Between a live circuit board and the earthed steel case round it, a power module needs insulation on the floor and both long sides, 200,000 sets a year, flame class V-0. Measured from the fan end, the latch side's outer face and the underside, the floor's top is at 1 up and the walls' inner faces at 1 and 76 across; along the latch side three tongues of the floor, 4 wide and centred at 40.3, 109 and 177.7 along, slope from 1 up at 5.8 across to 2.1 up at 3.1 across; the board spans 5 to 73 across with its underside 5 up, and live parts reach 75 up between 74 and 178 along, with an insulating film on top of them from 90 along, out to 73.8 across. Case screws project inward at 32 and 196 along, a latch leaf swings in to 4.1 across at 180 along and to 5.4 at 201, and the end panel's lip starts at 194 along. Standoffs 4.2 mm thick rise at (54.5, 67.5), (110, 42.5), (113.8, 10), (191, 10.5) and (191, 68.5), and two thermal pads of 16 × 35 mm, centred at (47, 44.5) and (17.5, 53.5), must touch the floor.

One folded sheet covers three faces without a seam at the corners, where separate sheets would leave a path to the case. It is 0.5 mm flame-retardant polycarbonate film, cut on a steel-rule die and bent to an inside radius of 1.5 mm. That just clears the floor's three tongues, which a sharp crease would foul by 0.8 mm.

The upright sides run from 40 to 180 mm along, between the screws that project at both ends, and rise to 74.5 mm. Their outer faces stand at 4.2 and 73.8 mm across. That clears the swinging latch leaf and leaves 0.3 mm to each edge of the board. The sides stop short of the film on the live parts, so the top half millimetre of live metal stands above them. There 4 mm of air to the wall insulates it, where basic insulation on 240 V mains asks for about 2 mm.

Only the floor continues past the sides: a tongue 64 mm wide runs back to 10 mm along, and one 51 mm wide runs on to 193.7, between the last two standoffs and just short of the panel's lip. Holes of 4.8 mm pass the other three standoffs. An opening of 16.6 × 35.6 mm, and a notch that takes one corner off the first tongue, let the thermal pads reach the steel.

The part in CadQuery (millimetres):

```python
"""Liner."""

import cadquery as cq

LENGTH = 201
T = 1.0
GAP = 0.3
PANEL_LIP = 7
GROUND_POST, BARE_POSTS, EARTH_POSTS = (54.5, 67.5), [(110, 42.5), (113.8, 10)], [(191, 10.5), (191, 68.5)]
GAP_PADS, GAP_PAD = [(47, 44.5), (17.5, 53.5)], (16, 35, 4.5)  # under the rectifier, and under shunts and ORing switches
LINER_T, LINER_Y, LINER_X, LINER_TOP = 0.5, (4.2, 73.8), (40, 180), 74.5
BEND = 1.75  # radius of the sheet's centre line


def block(xs, ys, zs):
    """A box between limits in x, y and z."""
    return cq.Workplane("XY", origin=(xs[0], ys[0], zs[0])).box(
        xs[1] - xs[0], ys[1] - ys[0], zs[1] - zs[0], centered=False
    )


near, far, film = LINER_Y[0] + LINER_T / 2, LINER_Y[1] - LINER_T / 2, (T, T + LINER_T)

# U-shaped sheet with rounded bends
inside = (
    block(LINER_X, (LINER_Y[0] + LINER_T, LINER_Y[1] - LINER_T), (film[1], LINER_TOP))
    .edges("|X and <Z")
    .fillet(BEND - LINER_T / 2)
)
liner = (
    block(LINER_X, LINER_Y, (T, LINER_TOP))
    .edges("|X and <Z")
    .fillet(BEND + LINER_T / 2)
    .cut(inside)
)

# flat tongues at both ends
liner = liner.union(block((10, LINER_X[0]), (near + 2.5, far - 2.5), film))
liner = liner.union(
    block(
        (LINER_X[1], LENGTH - PANEL_LIP - GAP),
        (EARTH_POSTS[0][1] + 3.5, EARTH_POSTS[1][1] - 3.5),
        film,
    )
)

# openings for the posts and the gap pads
posts = cq.Workplane("XY").pushPoints([GROUND_POST, *BARE_POSTS]).circle(2.4).extrude(2 * T, both=True)
pads = (
    cq.Workplane("XY")
    .pushPoints(GAP_PADS)
    .rect(GAP_PAD[0] + 2 * GAP, GAP_PAD[1] + 2 * GAP)
    .extrude(2 * T, both=True)
)

result = liner.cut(posts).cut(pads)
```
